- A drone's arm folds through 90° by hand, and its electric leads slide in and out of the arm as it does. This part protects them where they enter.
- It sits in a 15 mm bore, 16 mm long, in an aluminium fitting. The bore starts at the folding face, which must stay clear, and opens into a wider tube at the other end.
- Leads: two of 3.2 mm, one of 1.6 mm and in some arms one of 1.2 mm, together within an 8.4 mm circle and covered by a thin braided sleeve.
- Load: light rubbing, with the leads bent over the edge when folded.
- Outdoors; 400 a year.

Aluminium edges would wear through the braid, so the bore gets a nylon liner with rounded mouths. It is a plain ring, 14.8 mm outside, which leaves 0.1 mm all round for adhesive.

The 11 mm bore gives the 8.4 mm bundle 1.3 mm on every side, enough for the braid and for free sliding. The wall is then 1.9 mm, which leaves room for a 1.2 mm radius at both ends of the bore. The leads bend over one of these when the arm hangs down.

At 16 mm long, the guide lines the whole bore. Set only 1 mm behind the folding face, a shorter one would leave a bare aluminium rim in front of the mouth, which the leads touch once they turn more than about 50°. Drawn tight over the folded hinge, they turn about 70°. So the guide is glued in level with the folding face, pushed against a flat plate held there so that it doesn't stand proud. Any error in its length is then at the inner end, where the bore opens into the wider tube and the leads run out almost straight. It is printed from nylon powder. Both ends are alike, so it can't go in the wrong way round.

CAD program (CadQuery, mm):

```python
"""Lead guide."""

import cadquery as cq

BOND = 0.1  # adhesive gap, all round
SOCKET_WAY = 15
GUIDE_BORE = 11
GUIDE_L = 16  # the whole bore, so that no aluminium rim is bare at the folding face

r, bore = SOCKET_WAY / 2 - BOND, GUIDE_BORE / 2

result = (
    cq.Workplane("XY")
    .circle(r)
    .circle(bore)
    .extrude(GUIDE_L)
    .edges(cq.selectors.RadiusNthSelector(0))
    .fillet(1.2)
)
```
